Two 32 mm pipes rise rearward at 45° from a pool cleaner's valve chamber, and this piece joins them to its two outlets, carrying 5 m³/h and a 50 N pull along the pipes. Measured up the pipes' midline from the floor, the pipes end at 172 mm, 18 mm either side of it, and the wedge-shaped chamber's apex axis crosses it at 162 mm; the chamber's outer faces lie 7 mm off that axis and fall forward at 26° and 72° below level, with outlets 25 and 26 mm wide that reach 39 and 42 mm down them, the steeper one running on round the apex as a slot 26.8 mm wide. A strap leaves the chamber's rear with its top 66 mm above the floor, the joints are permanent and wet with chlorinated water, and 20,000 are needed a year.

The piece has to straddle a wedge and hold two pipes in line, so it is one injection moulding in ASA, cemented at every joint. The sockets are 27 mm deep. Their bores taper from 32.6 mm near the mouth to 32.1 at the floor, so the pipe centres itself and cement stays in the gap. The sockets' walls merge along the middle, and three thin ties brace them on either side of that seam, where a solid bridge would make a thick, slow-cooling lump.

Below them, two passages lead to the outlets. A saddle 38 mm wide lies on both faces of the wedge. Its upper face alone leaves some 1,100 mm² for cement, so 50 N gives under 0.05 MPa. A key 26.3 mm wide drops into the slot and centres the piece while the cement sets. The underside of the lower passage is cut level at 66.6 mm, just clear of the strap.

The model, in CadQuery:

```python
"""Twin socket. Straddles the head's wedge and is cemented to its outside, away from the seats. A key in the lower port's slot centres it.

z = 0 is the floor, x points forward, and the pipes' midline, here the body's axis, meets the floor at x = 56.
The head is the moulding with the valve chamber and the strap, here its tail; the seats are the chamber's inner faces, and the ports its outlets."""

import math
import cadquery as cq

LEAN, AXIS_X = 45, 56
WALL = 3
DRAFT = 1
FLANGE_R = 55
CHEEK_Y = 25
UPPER_SEAT = 26
LOWER_SEAT = 72
PIVOT_AT, NOTCH_R = 162, 4  # the apex axis's place on the midline, and the chamber's inner radius about it
SIDE_DRAFT = 0.6
CORE_DRAFT = 0.55
PORT_L = 42
LOWER_PORT_Y = 13
BRIDGE = 3.2
MOUTH_AT, SOCKET_DEPTH, SOCKET_R = 199, 27, 18.8
RUN_END_AT, RUN_BORE_R, RUN_FLOOR_Z, RUN_TOE = 84, 15.2, 66.6, 64.5  # the runs lead from the sockets to the ports
UPPER_RUN_END, LOWER_RUN_END = (13.7, 10), (-18, 14.2)  # offset and radius of each bore's end
TIE_AT, TIE_PITCH, TIE_COUNT, TIE_T, TIE_Y = 196.5, 8.7, 3, 2.6, 16.5
SADDLE_T, SADDLE_Y = 1.8, 19  # the flange by which it is cemented to the head
TUBE_D = 32
TUBE_PITCH = 36
CEMENT = 0.05


def tan(degrees):
    return math.tan(math.radians(degrees))


def polar(length, degrees):
    return cq.Vector(length * math.cos(math.radians(degrees)), length * math.sin(math.radians(degrees)))


def dipping(degrees):
    """The forward direction, tipped down toward the floor."""
    return cq.Vector(math.cos(math.radians(degrees)), 0, -math.sin(math.radians(degrees)))


AXIS = cq.Plane(origin=(AXIS_X, 0, 0), xDir=dipping(-LEAN), normal=-dipping(LEAN))
PIVOT = AXIS.toWorldCoords((0, 0, PIVOT_AT))
APEX = cq.Vector(PIVOT.x, PIVOT.z)
LOWER_WALL = cq.Plane(origin=PIVOT, xDir=dipping(LOWER_SEAT), normal=dipping(LOWER_SEAT + 90))  # x runs down the seat, z out through it
UPPER_WALL = cq.Plane(origin=PIVOT, xDir=dipping(UPPER_SEAT), normal=dipping(UPPER_SEAT - 90))
SLOT_TOP_Y = LOWER_PORT_Y + PORT_L * tan(CORE_DRAFT)
TUBE_AT = MOUTH_AT - SOCKET_DEPTH
TUBE_SOCKET_R = TUBE_D / 2 + CEMENT


def along(at, offset=0):
    """A plane across the body's axis."""
    return cq.Plane(origin=AXIS.toWorldCoords((offset, 0, at)), xDir=AXIS.xDir, normal=AXIS.zDir)


def turned(points):
    """A solid of revolution about z, from its half section (radius, height)."""
    return cq.Workplane("XZ").polyline(points).close().revolve(360, (0, 0, 0), (0, 1, 0))


def slab(x0, x1, z, thick, half_width, draft=DRAFT):
    """A level plate that thins toward both sides of y = 0."""
    edge = thick / 2 - half_width * tan(draft)
    rim = [(-half_width, -edge), (0, -thick / 2), (half_width, -edge), (half_width, edge), (0, thick / 2), (-half_width, edge)]
    return cq.Workplane("YZ", origin=(x0, 0, z)).polyline(rim).close().extrude(x1 - x0)


def wedge(offset, half_width):
    """Both seats and the notch, offset outward and run on past the head."""
    r = NOTCH_R + offset
    rear, brow = APEX + polar(r, 270 - LOWER_SEAT), APEX + polar(r, 90 - UPPER_SEAT)
    rear_end, brow_end = rear + polar(PIVOT_AT, -LOWER_SEAT), brow + polar(PIVOT_AT, -UPPER_SEAT)
    half = (
        cq.Workplane("XZ")
        .moveTo(brow.x, brow.y)
        .threePointArc(APEX + polar(r, 180 - (UPPER_SEAT + LOWER_SEAT) / 2), rear)
        .lineTo(rear_end.x, rear_end.y)
        .lineTo(brow_end.x, brow_end.y)
        .close()
        .extrude(half_width, taper=SIDE_DRAFT)
    )
    return half.mirror("XZ", union=True)


def under_floor(z):
    return slab(-2 * FLANGE_R, 2 * FLANGE_R, z - FLANGE_R, 2 * FLANGE_R, CHEEK_Y, -SIDE_DRAFT)


def run(side, wall):
    """The passage from a socket to its port, grown by wall. The lower one has a floor over the tail's root."""
    offset, r = UPPER_RUN_END if side > 0 else LOWER_RUN_END
    start = RUN_BORE_R + (SOCKET_R - RUN_BORE_R) * wall / WALL
    ends = [
        cq.Workplane(along(TUBE_AT - 0.2, side * TUBE_PITCH / 2)).circle(start).val(),
        cq.Workplane(along(RUN_END_AT, offset)).circle(r + wall).val(),
    ]
    return cq.Workplane(obj=cq.Solid.makeLoft(ends, True)).cut(under_floor(RUN_FLOOR_Z + WALL - wall))


def on_tubes(shape):
    return [cq.Workplane(obj=shape.val().moved(along(TUBE_AT, side * TUBE_PITCH / 2).location)) for side in (1, -1)]


# A piece of its own, since the tubes' cores and the chamber's core would leave one mould at different slants
sleeve = turned([(0, -0.2), (SOCKET_R, -0.2), (SOCKET_R, SOCKET_DEPTH - 0.6), (SOCKET_R - 0.6, SOCKET_DEPTH), (0, SOCKET_DEPTH)])
bore = turned([(0, -0.2), (RUN_BORE_R, -0.2), (TUBE_SOCKET_R, 0), (TUBE_SOCKET_R + 0.25, SOCKET_DEPTH - 0.6), (TUBE_SOCKET_R + 0.8, SOCKET_DEPTH), (0, SOCKET_DEPTH)])
key = (
    cq.Workplane("XZ", origin=PIVOT.toTuple())
    .workplane(offset=-(SLOT_TOP_Y - 0.25))
    .circle(NOTCH_R + WALL + 1)
    .circle(NOTCH_R + 0.6)
    .extrude(2 * (SLOT_TOP_Y - 0.25))
    .intersect(
        cq.Workplane(LOWER_WALL)
        .workplane(offset=BRIDGE + 0.1)
        .center(-CHEEK_Y, 0)
        .box(2 * CHEEK_Y, 2 * CHEEK_Y, CHEEK_Y, centered=(True, True, False))
    )
)

upper_sleeve, lower_sleeve = on_tubes(sleeve)
socket = upper_sleeve.union(run(1, WALL)).union(lower_sleeve.union(run(-1, WALL)))
for k in range(TIE_COUNT):
    tie = slab(-TUBE_PITCH / 2, TUBE_PITCH / 2, TIE_AT - k * TIE_PITCH, TIE_T, TIE_Y)
    socket = socket.union(cq.Workplane(obj=tie.val().moved(AXIS.location)))
socket = socket.union(wedge(WALL + SADDLE_T, SADDLE_Y).cut(under_floor(RUN_FLOOR_Z)))
socket = socket.cut(wedge(WALL + CEMENT, CHEEK_Y))
past_toe = cq.Workplane(UPPER_WALL).center(RUN_TOE, 0).box(PIVOT_AT, 2 * CHEEK_Y, 2 * PIVOT_AT, centered=(False, True, True))
socket = socket.cut(past_toe).union(key)
for room in (*on_tubes(bore), run(1, 0), run(-1, 0)):
    socket = socket.cut(room)

result = socket
```
